A two-stage gear reducer needs a body for its three shafts and oil; 1,000 a year. Dimensions in mm: x along the frame, y along the shafts, from centre; z up from the frame.
- Shafts: x 125/35/−70, z 132.5; thickest 46.7/59.3/52.
- Bearing cups, each end: 50.292/62/80; outer faces y ±61.5, 57.3 where shafts leave.
- Caps on y ±61: screw squares 46/58.5 (5/16-18), 72 (3/8-16).
- Gears: middle shaft, 140.3 diameter, y 10 to 32, its 50 diameter hub on to y 39; output, 162.7, y −32 to 6, its 64 diameter hub on to y 24.
- Cover at z 231: 5/16-18 screws at (0, ±49), (±66.5, ±49), (±122, ±21).
- Frame: 1/2 in bolts at (±181, ±41); room 450 long.
- Nameplate, −y face: four 2.5 pins, 102.5 × 33.5 about x 40, z 205.5.
- Torque 49.7 N m in, 444 out; side pulls 1 kN at y −122, 4 kN at y 117.
- Splash oil, level z 81, 95 °C; 3/8 NPT drain and level ports.

Six bearing cups must stay in line under side pulls of up to 4 kN. A joint at shaft height would cut all six bores, so the housing is one piece, open on top, with each pair of bores cut in line. It is cast iron, sand-cast round a core and then milled.

The shafts go in through the bores: the tightest case is 59.3 mm through 62 mm. The gears go in through a 224 × 80 mm mouth.

The side walls are 10 mm thick, and 25 mm where they carry cups and cap screws. The screw holes reach 22 mm with the drill's point, so at least 3 mm of iron keeps the oil in.

Oil at 81 mm stands 11.5 mm below the lowest bore, so no bearing dips. Ledges over the bores catch what the gears throw. Funnels drop it into four bearings. Where a shaft comes out, a trough and a slanted 5 mm hole lead it to the outer side of the cup.

The model, in build123d:

```python
"""Housing."""

import math
from collections import namedtuple
from build123d import *

UP = (Align.CENTER, Align.CENTER, Align.MIN)
DOWN = (Align.CENTER, Align.CENTER, Align.MAX)
FRONT, REAR = -1, 1
SHAFT_Z = 132.5
FAST_CENTRES, SLOW_CENTRES = 90, 105
MIDDLE_X = 35
INPUT_X, OUTPUT_X = MIDDLE_X + FAST_CENTRES, MIDDLE_X - SLOW_CENTRES
FACE_Y, RIM_Z = 61, 231
DRAFT, BLEND = 1.5, 5
BARREL_X, BARREL_R, EDGE_R, EDGE_CUT = 39, 135, 24, 6
WAIST_X, WAIST_R = 154, 40
RIM_X, RIM_R = 144, 42
FOOT_X, FOOT_H, FOOT_R, FOOT_EDGE_R = 196, 20.5, 28, 3
ARCH_X, ARCH_Z, ARCH_R, ARCH_LEAN = 127.5, 24, 20, 12
BELLY_Y, BELLY_Z, BELLY_R = 52, 9, 12
RIB_X, RIB_Y, RIB_TOP, RIB_TOP_R, RIB_LEAN, RIB_R = 204, 21, 140, 30, 9, 12
MARK_AT, MARK_D, MARK_H = (172, 42), 9, 0.6
DRAIN_AT, DRAIN_BOSS_R = (-10, 19.5), 15.5
LEVEL_Z = 90
LEVEL_PORT = Pos(RIB_X - (LEVEL_Z + FOOT_H) * math.tan(math.radians(RIB_LEAN)), 0, LEVEL_Z) * Rot(0, 90 - RIB_LEAN, 0)
FOOT_HOLES = [(x, y) for x in (-181, 181) for y in (-41, 41)]
FOOT_HOLE_D, FOOT_SEAT_D = 13.5, 28  # for 1/2 in bolts on ASME B18.22.1 narrow washers
FOOT_SEAT_Z, FOOT_SEAT_R = 17.5, 4  # the barrel overhangs each seat, so it is milled from the side face and opens to it
WALL, SIDE_WALL, BOSS_WALL, ROOM_R = 8, 10, 25, 12
MOUTH_X, MOUTH_Y, BOSS_RIM, GEAR_ROOM = 112, 40, 11, 5
DRILL_DEPTH, PORT_DEPTH, TAP_ROOM, DRILL_POINT = 20.5, 24, 2.5, 140
LEDGE = (57, 37)  # over the shafts, at the output end and the input end
FUNNEL_R, FUNNEL_SINK, FUNNEL_H = (7, 14), 5, 26
TROUGH_W, TROUGH_FLOOR, TROUGH_H, TROUGH_R = 10, 6, 16, 4
FEED_D, FEED_Y, FEED_ANGLE, FEED_L = 5, 56, 45, 13
Screw = namedtuple("Screw", "name d pitch drill clear flats flange head")
SMALL_SCREW = Screw("5/16-18", 7.94, 25.4 / 18, 6.6, 8.4, 12.7, 16.4, 6.8)
LARGE_SCREW = Screw("3/8-16", 9.53, 25.4 / 16, 8, 10, 14.3, 20, 8.5)
PORT_D = 17.15
PORT_DRILL = 14.75
PORT_MOUTH = 18
PORT_TAP = 19.3
COVER_HOLES = [(x, y) for x in (-66.5, 0, 66.5) for y in (-49, 49)] + [(x, y) for x in (-122, 122) for y in (-21, 21)]
PLATE_AT = (40, 205.5)
PIN_PITCH = (102.5, 33.5)
PIN_D = 2.5
PIN_DEPTH = 7
Bearing = namedtuple("Bearing", "name bore od width cone cup cone_r cup_r rollers roller angle fit")
INPUT_BEARING = Bearing("L44649/L44610", 26.988, 50.292, 14.224, 14.732, 10.668, 3.5, 1.3, 19, 5.6, 14, 0.032)
MIDDLE_BEARING = Bearing("30305", 25, 62, 18.25, 17, 15, 1.5, 1.5, 13, 8.7, 11.3, 0.015)
OUTPUT_BEARING = Bearing("30208", 40, 80, 19.75, 18, 16, 1.5, 1.5, 17, 9.4, 13.9, 0.02)
Station = namedtuple("Station", "x bearing screw square width corner lip dome sealed")
INPUT = Station(INPUT_X, INPUT_BEARING, SMALL_SCREW, 46, 72, 43.5, 10, 41, FRONT)
MIDDLE = Station(MIDDLE_X, MIDDLE_BEARING, SMALL_SCREW, 58.5, 85, 53, 12, 49, None)
OUTPUT = Station(OUTPUT_X, OUTPUT_BEARING, LARGE_SCREW, 72, 101.5, 63, 13, 65, REAR)
STATIONS = (OUTPUT, MIDDLE, INPUT)
BORE_PLAY = 0.03


def bore_d(station):
    return station.bearing.od + BORE_PLAY


Gear = namedtuple("Gear", "module teeth helix start end")
SLOW_MODULE = 3
SLOW_TEETH = (17, 50)
SLOW_HELIX = math.degrees(math.acos(SLOW_MODULE * sum(SLOW_TEETH) / 2 / SLOW_CENTRES))
SLOW_GEAR = Gear(SLOW_MODULE, SLOW_TEETH[1], -SLOW_HELIX, -32, 6)


def pitch_d(gear):
    return gear.module * gear.teeth / math.cos(math.radians(gear.helix))


def tip_d(gear):
    return pitch_d(gear) + 2 * gear.module


CHAMFER = 0.5


def on_side(side, x, z=SHAFT_Z, y=FACE_Y):
    """A place on the front or rear face, its z pointing outward."""
    return Pos(x, side * y, z) * Rot(-90 * side, 0, 0)


def both_sides(station, y):
    return [on_side(side, station.x, y=y) for side in (FRONT, REAR)]


def screw_square(station):
    return GridLocations(station.square, station.square, 2, 2)


def drill_tip(d):
    return d / 2 / math.tan(math.radians(DRILL_POINT / 2))


def drilled(d, depth, tap=0):
    """A blind hole down from z = 0, with the drill's point; tap is its thread's diameter."""
    with BuildPart() as hole:
        Cylinder(d / 2, depth, align=DOWN)
        with Locations((0, 0, -depth)):
            Cone(0, d / 2, drill_tip(d), align=DOWN)
        if tap:
            Cylinder(tap / 2, depth - TAP_ROOM, align=DOWN)
    return hole.part


def drafted(outline, half_width, radius=0):
    """An XZ outline drawn to both sides of the parting, its left and right edges rounded."""
    with BuildPart() as body:
        extrude(outline, amount=half_width, dir=(0, -1, 0))
        draft(body.faces().filter_by(Axis.Y, reverse=True), Plane.XZ, DRAFT)
        if radius:
            fillet([e for e in body.faces().sort_by(Axis.Y)[0].edges() if abs(e.center().X) > 1], radius)
        mirror(about=Plane.XZ)
    return body.part


def slab(half_length, low, high):
    with BuildSketch(Plane.XZ) as outline, Locations((0, (low + high) / 2)):
        Rectangle(2 * half_length, high - low)
    return outline.sketch


def barrel(inset, low, high):
    """The housing's outline at the parting: a barrel on a waist."""
    r, x = BARREL_R - inset, WAIST_X - inset
    knee = (x, SHAFT_Z - math.sqrt(r**2 - (x - BARREL_X) ** 2))
    top = (BARREL_X + math.sqrt(r**2 - (high - SHAFT_Z) ** 2), high)
    with BuildSketch(Plane.XZ) as outline:
        with BuildLine():
            Polyline((0, low), (x, low), knee)
            RadiusArc(knee, top, -r)
            Line(top, (0, high))
            mirror(about=Plane.YZ)
        make_face()
        fillet([v for v in outline.vertices() if low + 1 < v.Y < high - 1], WAIST_R + inset)
        if inset:
            fillet([v for v in outline.vertices() if abs(v.X) > 1 and not low + 1 < v.Y < high - 1], ROOM_R + 2)
    return outline.sketch


def end_ribs(inset, low):
    """The buttress that runs from the barrel down to the foot at each end."""
    half_length = RIB_X - inset - (low + FOOT_H) * math.tan(math.radians(RIB_LEAN))
    with BuildSketch(Plane.XZ) as outline:
        with Locations((0, low)):
            Trapezoid(2 * half_length, RIB_TOP - inset - low, 90 - RIB_LEAN, align=(Align.CENTER, Align.MIN))
        fillet(outline.vertices().group_by(Axis.Y)[-1], RIB_TOP_R - inset)
        fillet(outline.vertices().group_by(Axis.Y)[0], RIB_R + 1)
    return drafted(outline.sketch, RIB_Y - inset, RIB_R - inset)


def arch():
    """The room between the feet, under the sump's belly and the drain boss."""
    with BuildSketch(Plane.XZ) as outline:
        Trapezoid(2 * (ARCH_X + ARCH_Z * math.tan(math.radians(ARCH_LEAN))), 2 * ARCH_Z, 90 - ARCH_LEAN)
        fillet(outline.vertices().group_by(Axis.Y)[-1], ARCH_R)
        with Locations(DRAIN_AT):
            Circle(DRAIN_BOSS_R, mode=Mode.SUBTRACT)
        fillet(outline.vertices().group_by(Axis.Y)[-1].sort_by_distance(DRAIN_AT)[:2], ARCH_R)
    with BuildPart() as room:
        extrude(outline.sketch, amount=FACE_Y + 2 * EDGE_CUT)
        draft(room.faces().filter_by(Axis.Y, reverse=True), Plane.XZ, -DRAFT)
        with BuildSketch(Plane.YZ) as belly:
            knee = (-BELLY_Y, BELLY_Z + BELLY_Y * math.tan(math.radians(DRAFT)))
            Polygon((0, BELLY_Z), (0, ARCH_Z + BLEND), (-FACE_Y - 1, ARCH_Z + BLEND), knee, align=None)
            fillet(corners(belly, knee), BELLY_R)
        extrude(amount=FOOT_X, both=True, mode=Mode.SUBTRACT)
        fillet([e for e in room.new_edges if e.center().Y < -1], FOOT_EDGE_R)
        mirror(about=Plane.XZ)
    return room.part


def housing_outside(stock=0):
    """The solid casting, with stock on its soles, rim and faces."""
    limits = Pos(0, 0, RIM_Z / 2) * Box(3 * FOOT_X, 2 * (FACE_Y + stock), RIM_Z + 2 * stock, mode=Mode.PRIVATE)
    with BuildPart() as feet:
        extrude(slab(FOOT_X, -FOOT_H, FOOT_H), amount=FACE_Y + EDGE_CUT + 1)
        draft(feet.faces().filter_by(Axis.Y, reverse=True), Plane.XZ, DRAFT)
        fillet([e for e in feet.edges().group_by(Axis.Y)[0] if abs(e.center().X) > 1], FOOT_R)
        fillet([e for e in feet.faces().sort_by(Axis.Z)[-1].edges() if e.center().Y < -1], FOOT_EDGE_R)
        mirror(about=Plane.XZ)
    neck = drafted(slab(RIM_X, RIM_Z - RIM_R - EDGE_R, RIM_Z + EDGE_R), FACE_Y - 1, RIM_R)
    with BuildPart() as body:
        add(drafted(barrel(0, -2 * EDGE_CUT, RIM_Z + 2 * EDGE_CUT), FACE_Y + EDGE_CUT, EDGE_R) & limits)
        for feature in (neck, end_ribs(0, -FOOT_H), feet.part):
            add(feature & limits)
            fillet([e for e in body.new_edges if 1 < e.center().Z < RIM_Z + stock - 0.01 and abs(e.center().Y) < FACE_Y + stock - 0.01], BLEND)
        add(arch(), mode=Mode.SUBTRACT)
        with Locations(on_side(FRONT, *MARK_AT, RIB_Y)):
            Cone(MARK_D / 2, MARK_D / 2 - MARK_H, MARK_H, align=UP)
    return body.part


def over_bore(station, y, height):
    return Pos(station.x, y, SHAFT_Z + station.bearing.od / 2 + height)


def oil_catch(station, side):
    """The room of a trough or funnel in the ledge."""
    with BuildPart() as catch:
        if side == station.sealed:
            with Locations(over_bore(station, side * (FACE_Y - SIDE_WALL - TROUGH_W / 2), TROUGH_FLOOR)):
                Box(station.square, TROUGH_W, TROUGH_H, align=UP)
            fillet(catch.edges() - catch.edges().group_by(Axis.Z)[-1], TROUGH_R)
        else:
            with Locations(over_bore(station, side * (FACE_Y - BOSS_WALL), -FUNNEL_SINK)):
                Cone(*FUNNEL_R, FUNNEL_H, rotation=(0, 0, -90 * side), align=UP)
    return catch.part


def oil_feed(station):
    """The mouth of a feed hole in the top of its bore, z pointing out through the bore."""
    return over_bore(station, station.sealed * FEED_Y, 0) * Rot(-station.sealed * (90 + FEED_ANGLE), 0, 0)


def foot_seat(x, y):
    with BuildPart() as seat:
        with BuildSketch(Plane.XY.offset(FOOT_SEAT_Z)):
            SlotCenterPoint((x, math.copysign(FACE_Y, y)), (x, y), FOOT_SEAT_D + 2 * FOOT_SEAT_R)
        extrude(amount=BLEND)
        fillet(seat.edges().group_by(Axis.Z)[0], FOOT_SEAT_R)
    return seat.part


def housing_room():
    """The cored room: a band along each side wall carries the bearings, and the mouth leaves a rim."""
    with BuildPart() as band:
        with BuildSketch(Plane.XZ.offset(FACE_Y - BOSS_WALL)) as outline:
            wide, narrow = OUTPUT.square / 2 + BOSS_RIM, INPUT.square / 2 + BOSS_RIM
            points = [(OUTPUT_X - wide, LEDGE[0]), (OUTPUT_X - wide, -wide), (FOOT_X, -narrow), (FOOT_X, LEDGE[1])]
            Polygon(*[(x, SHAFT_Z + z) for x, z in points], align=None)
            fillet(outline.vertices(), BOSS_RIM)
        extrude(amount=BOSS_WALL)
        draft(band.faces().filter_by(Axis.Y, reverse=True), Plane.XZ.offset(FACE_Y - BOSS_WALL), -2 * DRAFT)
        mirror(about=Plane.XZ)
    with BuildPart() as room:
        add(drafted(barrel(WALL, BELLY_Z + WALL, RIM_Z - BOSS_WALL), FACE_Y - SIDE_WALL, ROOM_R))
        add(band.part, mode=Mode.SUBTRACT)
        fillet(room.new_edges, BLEND)
        add([oil_catch(station, side) for station in STATIONS for side in (FRONT, REAR)])
        with Locations(on_side(FRONT, OUTPUT_X, y=0)):
            Cylinder(tip_d(SLOW_GEAR) / 2 + GEAR_ROOM, 2 * (FACE_Y - BOSS_WALL))
        add(end_ribs(WALL, BELLY_Z + 2 * WALL))
        with BuildSketch(Plane.XY.offset(RIM_Z)):
            RectangleRounded(2 * MOUTH_X, 2 * MOUTH_Y, ROOM_R)
        extrude(amount=BOSS_WALL + BLEND, both=True)
    return room.part


def corners(sketch, *points):
    return [sketch.vertices().sort_by_distance(point)[0] for point in points]


with BuildPart() as housing:
    add(housing_outside())
    add(housing_room(), mode=Mode.SUBTRACT)
    for station in STATIONS:
        with Locations(both_sides(station, FACE_Y)):
            CounterSinkHole(bore_d(station) / 2, bore_d(station) / 2 + CHAMFER, FACE_Y, 90)
        if station.sealed:
            with Locations(oil_feed(station)):
                Hole(FEED_D / 2, FEED_L)
        tapped = drilled(station.screw.drill, DRILL_DEPTH, station.screw.d)
        with Locations(both_sides(station, FACE_Y)), screw_square(station):
            add(tapped, mode=Mode.SUBTRACT)
    tapped, pin_hole = drilled(SMALL_SCREW.drill, DRILL_DEPTH, SMALL_SCREW.d), drilled(PIN_D, PIN_DEPTH)
    with Locations([(x, y, RIM_Z) for x, y in COVER_HOLES]):
        add(tapped, mode=Mode.SUBTRACT)
    with Locations(on_side(FRONT, *PLATE_AT)), GridLocations(*PIN_PITCH, 2, 2):
        add(pin_hole, mode=Mode.SUBTRACT)
    drain = drilled(PORT_DRILL, PORT_DEPTH)
    with Locations(on_side(FRONT, *DRAIN_AT)):
        add(drain, mode=Mode.SUBTRACT)
    with Locations(on_side(FRONT, *DRAIN_AT), LEVEL_PORT):
        CounterSinkHole(PORT_D / 2, PORT_MOUTH / 2, PORT_TAP, 90)
    with Locations([(x, y, FOOT_SEAT_Z) for x, y in FOOT_HOLES]):
        Cylinder(FOOT_HOLE_D / 2, FOOT_H, align=DOWN, mode=Mode.SUBTRACT)
    add([foot_seat(x, y) for x, y in FOOT_HOLES], mode=Mode.SUBTRACT)

result = housing.part
```
